Two antenna masts, 1.5 m tall, stand on the hood of an unmanned vehicle. Each ends in a steel ball, so that it can be set upright and aimed by hand, then clamped. Design the lower half of that clamp.

- Ball: 56 mm, cut flat 26 mm below its centre. The roof rises by 8° to the rear. One mast stands upright, 8° from square to the roof; the other leans back by 7.5°, so its ball tilts by 15.5°. From there each can be aimed by up to 8° any way, so the tilt reaches 23.5°.
- Upper half: a cap with a flange 110 mm across and 7 mm thick. Four M8 x 20 screws pass through it from above on a 92 mm circle. Clamped, it stands 1.5 mm clear of this part.
- Below: a roof of 2 mm steel, flat over 220 x 300 mm, to which the part is fixed. It has a 40 mm hole under the ball for the antenna lead, and 12 mm holes under the screws.
- Wind and jolts: about 50 N m at the ball.
- 300 a year.

The thin roof can hold neither a thread nor a ball, so a thick plate on top of it does both. It is cut on the laser from 10 mm S235, which welds well to the roof.

The ball rests on the edge of a 34 mm hole. Its centre then lies √(28² - 17²) = 22 mm above the plate, and its flat foot dips in by about 4 mm. That stays clear of the roof at full tilt, and the lead passes through the same hole. The rim of the flat reaches the hole's edge at asin(17/28) - acos(26/28) = 15.6° of tilt, so at 15.5° the ball still just rests all round; a mast that leans further loses part of its seat. At 23.5° the flat takes 69° of the ring. The other 291° bear all of the screws' force, but reach well past half way round, so the ball stays centred and can still be clamped.

Four holes on the 92 mm circle are tapped M8. The screws reach 20 - 7 - 1.5 = 11.5 mm down, so they use all 10 mm of thread and their tips end in the roof's clearance holes.

The plate is 116 mm square with corners of 10 mm radius. Its edge shows 3 mm outside the cap's flange. The threads are masked when the welded hood is painted.

The part in CadQuery (millimetres):

```python
"""Mast seat."""

import cadquery as cq

SEAT_T = 10
SEAT_HOLE = 34

result = (
    cq.Workplane("XY")
    .rect(116, 116)
    .extrude(SEAT_T)
    .edges("|Z")
    .fillet(10)
    .faces(">Z")
    .workplane(origin=(0, 0, SEAT_T))
    .hole(SEAT_HOLE)
    .faces(">Z")
    .workplane(origin=(0, 0, SEAT_T))
    .polarArray(92 / 2, 45, 360, 4)
    .hole(8)
)
```
